**Job:** hold the outer ends of three wheel axles on a crawler track. It comes off whenever the track is changed.

**Datum:** rear axle's centre; distances run forward, at the same height unless stated.
- Axles, 20 mm: rear at 0; middle at 316, 14 mm lower; front at 666, adjustable from 640 to 674 to tension the track.
- Frame pads with M10 threads at 106, 198, 428 and 520.

**Load:** a bump puts 4.7 kN on any wheel; a second bar on the wheel's other side takes half.

**Room:** the track passes round the end wheels at a radius of 70 mm. Its guide horns pass 49 mm below the datum.

**Surroundings:** stones, mud, pressure washing.

**Quantity:** 800 a year.

A flat plate is enough, since the load lies in its plane. The longest overhang runs from the front pad's outer screw to the front axle at the forward end of its travel, 154 mm. With 2.35 kN that makes 362 N m. A bar 8 mm thick and 70 mm high has about 6,450 mm³ there, so it sees 56 MPa. S355 leaves room for harder knocks.

The bar is laser-cut, holes included, and powder coated. Two axle holes are 20.4 mm. The front one is a slot of the same width with 34 mm between its end centres, which gives the whole tension range. Four 11 mm holes take the M10 screws.

The middle axle sits 14 mm lower, which would leave little metal under its hole. A round boss of 22 mm radius bulges 6 mm below the edge and keeps 11.8 mm all round. The corners are rounded to 30 mm, so the front end stays inside the track's turn even with the wheel pushed fully back.

The part in CadQuery (millimetres):

```python
"""Outer bar. x runs aft and y up from the ground; the brief's datum, the rear axle's centre, lies at (361, 104)."""

import cadquery as cq

CLEAR = {3: 3.2, 4: 4.5, 5: 5.5, 6: 6.6, 8: 9, 10: 11, 12: 13.5}
CORD_DEEP = 6  # the steel cords set pitch and length, and lie so far under the face that the wheels run on
CARCASS = 14
TREAD = 14
IDLER_R = 70
ROLLER_R = 56
AXLE_Z = IDLER_R + CORD_DEEP + CARCASS + TREAD
FRONT_AXLE, MID_AXLE, REAR_AXLE = (-305, AXLE_Z), (45, AXLE_Z - IDLER_R + ROLLER_R), (361, AXLE_Z)
AXLE_HOLE = 20.4
BAR_T = 8
BAR_LOW = 74
BAR_HIGH = 144
SLOT_AHEAD, SLOT_BEHIND = 8, 26  # tension slot of the front axle; pushed back, it leaves 47 of slack to lever the horns over
OUTRIGGER_Y = (-113, 209)
BAR_SCREW_SPAN = 92

BAR_SCREWS = [(y + way * BAR_SCREW_SPAN / 2, AXLE_Z) for y in OUTRIGGER_Y for way in (-1, 1)]

bar = (
    cq.Workplane("XY")
    .moveTo(FRONT_AXLE[0] - 36, BAR_LOW)
    .box(REAR_AXLE[0] - FRONT_AXLE[0] + 68, BAR_HIGH - BAR_LOW, BAR_T, centered=False)
    .edges("|Z")
    .fillet(30)
    .pushPoints([MID_AXLE])
    .circle(22)
    .extrude(BAR_T)
    .pushPoints([MID_AXLE, REAR_AXLE])
    .circle(AXLE_HOLE / 2)
    .cutBlind(BAR_T)
    .pushPoints([(FRONT_AXLE[0] + (SLOT_BEHIND - SLOT_AHEAD) / 2, AXLE_Z)])
    .slot2D(SLOT_AHEAD + SLOT_BEHIND + AXLE_HOLE, AXLE_HOLE)
    .cutBlind(BAR_T)
    .pushPoints(BAR_SCREWS)
    .circle(CLEAR[10] / 2)
    .cutBlind(BAR_T)
)

result = bar
```
